- Holds a lift's servo motor in line above its ball screw, and keeps the screw's bearings down in their housing.
- Datum: top face of the bearing housing, on the screw axis.
- Housing: 109 mm flange, with four M6 screws at (±33, ±33). Its 35 mm bearing seat is open at the top, and the bearings' outer rings end 4 below the datum.
- A 25 mm lock nut turns with the screw, up to 4 above the datum. The screw's end stands 24 above.
- Coupling: 30 in diameter, 50 long, holding 18 mm of each shaft. Its upper set screw, 9 below its top, is tightened last.
- Motor: 60 mm flange, 50 mm pilot, four M5 screws on a 70 circle, shaft 30 long.
- Load: 2 kN upward on the outer rings if the lift jams going down; 1.8 N·m of motor torque.
- 60 a year.

Screw and motor must share one axis, so I make a round part with spigot and motor pilot turned true to each other. Aluminium 6061 bar keeps it light and cuts fast.

The coupling starts at 24 − 18 = 6 mm and ends at 56. With 18 mm of the motor's 30 mm shaft inside it, the motor's face lies at 68 mm, which is the height of the mount.

A 34.95 mm spigot, 5 long, enters the bearing seat to bear on the outer rings. One only as long as the nominal 4 mm depth may not reach them: each of the two 11 mm bearings may be up to 0.25 mm narrower, which would leave the screw up to 0.5 mm to jump upward. With a seat turned 0.2 mm too deep and a spigot 0.1 mm too short, it takes 4 + 0.5 + 0.2 + 0.1 + 0.03 = 4.83 mm to clamp them, hence the 5 mm. At assembly its end is faced to the measured depth plus 0.03 mm and chamfered again, so that the M6 screws clamp the rings before the flange seats. At 2 kN its chamfered end carries 13 MPa. Its 31 mm bore clears the lock nut. Above it the bore is 50.05 mm all the way up, which clears the coupling and takes the motor's pilot.

The 82 mm body has a 16 mm wall for the M5 threads and still clears the M6 heads on the 109 mm flange. An 8 mm hole at 47 mm lets a key reach the set screw.

The model, in build123d:

```python
"""Motor mount. Carries the lift motor in line with the ball screw. Its spigot clamps the bearings' outer rings; a key reaches the coupling through its side."""

from build123d import *

SKIRT_Z = 20
PAD_T = 10
PAD_Z = SKIRT_Z + PAD_T
MEMBER_H = 35
PILOT_PLAY = 0.05
MOTOR_PILOT = 50
MOTOR_PCD = 70
MOTOR_SHAFT = 14
MOTOR_SHAFT_L = 30
MOTOR_SCREWS = [(s * MOTOR_PCD / 8 ** 0.5, t * MOTOR_PCD / 8 ** 0.5) for s in (-1, 1) for t in (-1, 1)]
STROKE = 630
PLATE_T = 10
FOOT_Z = PAD_Z + MEMBER_H
BUFFER_H = 25
CARRIAGE_H = 270
CARRIAGE_Z = FOOT_Z + PLATE_T + BUFFER_H
HEAD_Z = CARRIAGE_Z + CARRIAGE_H + STROKE + BUFFER_H
SCREW_END_D = 12
B7202 = (15, 35, 11)
HOUSING_FLANGE = 109
HOUSING_T = 10
SPOT_DEEP = 1
HOUSING_Z, HOUSING_SCREWS = HEAD_Z + PLATE_T - SPOT_DEEP, [(s * 33, t * 33) for s in (-1, 1) for t in (-1, 1)]
MOUNT_Z, MOUNT_D, MOUNT_H, MOUNT_SPIGOT, MOUNT_BORE, MOUNT_PORT = HOUSING_Z + HOUSING_T, 82, 68, 4, 31, 8
SPIGOT_SPARE = 1  # the spigot is faced at assembly to the measured depth of the outer rings plus 0.03, and chamfered again
COUPLING_L = 50
COUPLING_HUB = 18
COUPLING_Z = MOUNT_Z + MOUNT_H - MOTOR_SHAFT_L + COUPLING_HUB - COUPLING_L
COUPLING_SCREWS = [(SCREW_END_D, COUPLING_HUB / 2), (MOTOR_SHAFT, COUPLING_L - COUPLING_HUB / 2)]  # the bore that each bears on, and its height
PITCH = {3: 0.5, 4: 0.7, 5: 0.8, 6: 1, 8: 1.25, 10: 1.5, 12: 1.75}
CLEAR = {3: 3.4, 4: 4.5, 5: 5.5, 6: 6.6, 8: 9, 10: 11, 12: 13.5}
LEAD_IN = 0.5
HIGH = (Align.CENTER, Align.CENTER, Align.MAX)
UP = (0, 0, 1)
LEFT = (0, 1, 0)


def at(origin, way=UP, x=None):
    """A place whose z axis points the given way."""
    return Location(Plane(origin, x_dir=x, z_dir=way))


def tapped(d, depth):
    """A blind thread at each current location, drilled three pitches deeper."""
    Cylinder(d / 2, depth, align=HIGH, mode=Mode.SUBTRACT)
    Cylinder(round(d - PITCH[d], 1) / 2, depth + 3 * PITCH[d], align=HIGH, mode=Mode.SUBTRACT)


def bore(d, depth):
    Cylinder(d / 2, depth, align=HIGH, mode=Mode.SUBTRACT)


def turned(points):
    """A solid of revolution about z from (radius, z) corners."""
    with BuildPart() as body:
        with BuildSketch(Plane.XZ):
            Polygon(*points, align=None)
        revolve(axis=Axis.Z)
    return body.part


r, flange, spigot, pilot = MOUNT_D / 2, HOUSING_FLANGE / 2, (B7202[1] - PILOT_PLAY) / 2, (MOTOR_PILOT + PILOT_PLAY) / 2
end = -MOUNT_SPIGOT - SPIGOT_SPARE
with BuildPart() as mount:
    add(turned([(MOUNT_BORE / 2, end), (spigot - LEAD_IN, end), (spigot, end + LEAD_IN), (spigot, 0), (flange, 0), (flange, HOUSING_T), (r, HOUSING_T),
                (r, MOUNT_H - LEAD_IN), (r - LEAD_IN, MOUNT_H), (pilot + LEAD_IN, MOUNT_H), (pilot, MOUNT_H - LEAD_IN), (pilot, MOUNT_SPIGOT), (MOUNT_BORE / 2, MOUNT_SPIGOT)]))
    with Locations(*[(x, y, HOUSING_T) for x, y in HOUSING_SCREWS]):
        bore(CLEAR[6], HOUSING_T)
    with Locations(*[(x, y, MOUNT_H) for x, y in MOTOR_SCREWS]):
        tapped(5, 12)
    with Locations(at((0, r, COUPLING_Z - MOUNT_Z + COUPLING_SCREWS[1][1]), LEFT)):
        bore(MOUNT_PORT, r)

result = mount.part
```
